This post is the lower part of a foosball table's forked leg; 300 of this hand are made a year. Take the middle of its foot as the origin, with z up. At z = 290 mm its axis meets that of an 80 mm square arm leaning 32 degrees toward +x. A cross rail 100 mm high and 24 mm thick butts against its -y face, centred at z = 247. From below it takes a brass insert, with a barrel 18.1 mm across and 25 mm long and a 30 mm flange, for a levelling foot whose 12 mm stud can rise to z = 50. It carries up to 1.8 kN downward and 50 N sideways at the floor. It is seen from all sides and must match solid hardwood furniture.

Solid oak, planed to 80 mm square with 2 mm edges, matches the arm it carries. The top is cut at 16 degrees, half the arm's lean, so both faces of the joint are the same size and the edges run on.

End grain glues poorly by itself, so two 12 mm dowels cross the joint, 41 mm deep and 32 mm apart. Square to the cut, they lean toward -x as they go down. I shift the pair 8 mm toward +x, which keeps more than 10 mm of wood beside them; centred, one would end under 8 mm from the face.

Three more dowels take the cross rail, at z = 215, 241 and 267. They sit 6 mm low on the rail, away from the sloping top. Their holes are only 31 mm deep and stop 3 mm short of the upper pair.

The foot's hole is 18 mm across, a press fit for the barrel, and 60 mm deep, which clears the stud by 10 mm.

The model, in OpenSCAD:

```openscad
// Left post.

$fn = 96;

TIMBER = 80;
TIMBER_R = 2;
POST_Z = 33;
POST_L = 290;
STEEP = 32;
DOWEL_D = 12;
DOWEL_L = 80;
GLUE_ROOM = 1;
// these dowels lean inward in post and arm, so they are set outward
MITRE_PITCH = 32;
MITRE_SHIFT = 8;
STRETCHER_Z = 280;
// the stretcher's dowels
STRETCHER_PITCH = 26;
STRETCHER_DROP = 6;
DOWEL_IN_POST = 30;
SOCKET_D = 18;
SOCKET_DEPTH = 60;
MITRE_DOWELS = [for (s = [-1, 1]) [MITRE_SHIFT + s * MITRE_PITCH / 2, 0]];
STRETCHER_DOWELS = [for (i = [-1, 0, 1]) [0, i * STRETCHER_PITCH - STRETCHER_DROP]];  // over the stretcher's middle

DOWEL_DEPTH = DOWEL_L / 2 + GLUE_ROOM;
MITRE = STEEP / 2;
eps = 0.01;

module post_mitre() {
    translate([0, 0, POST_L]) rotate([0, MITRE, 0]) children();
}

module stretcher_face() {
    translate([0, -TIMBER / 2, STRETCHER_Z - POST_Z]) rotate([90, 0, 0]) children();
}

// drilled down from z = 0
module hole(d, depth) {
    translate([0, 0, -depth]) cylinder(d = d, h = depth + eps);
}

// leg timber along z, its top cut to the mitre
module timber() {
    difference() {
        linear_extrude(POST_L + TIMBER / 2)
            offset(r = TIMBER_R) offset(delta = -TIMBER_R)
                square(TIMBER, center = true);
        post_mitre()
            translate([-TIMBER, -TIMBER, 0])
                cube([2 * TIMBER, 2 * TIMBER, TIMBER]);
    }
}

difference() {
    timber();

    // socket in the foot
    rotate([180, 0, 0]) hole(SOCKET_D, SOCKET_DEPTH);

    // dowel holes in the mitre and in the stretcher's face
    post_mitre()
        for (p = MITRE_DOWELS) translate(p) hole(DOWEL_D, DOWEL_DEPTH);
    stretcher_face()
        for (p = STRETCHER_DOWELS) translate(p) hole(DOWEL_D, DOWEL_IN_POST + GLUE_ROOM);
}
```
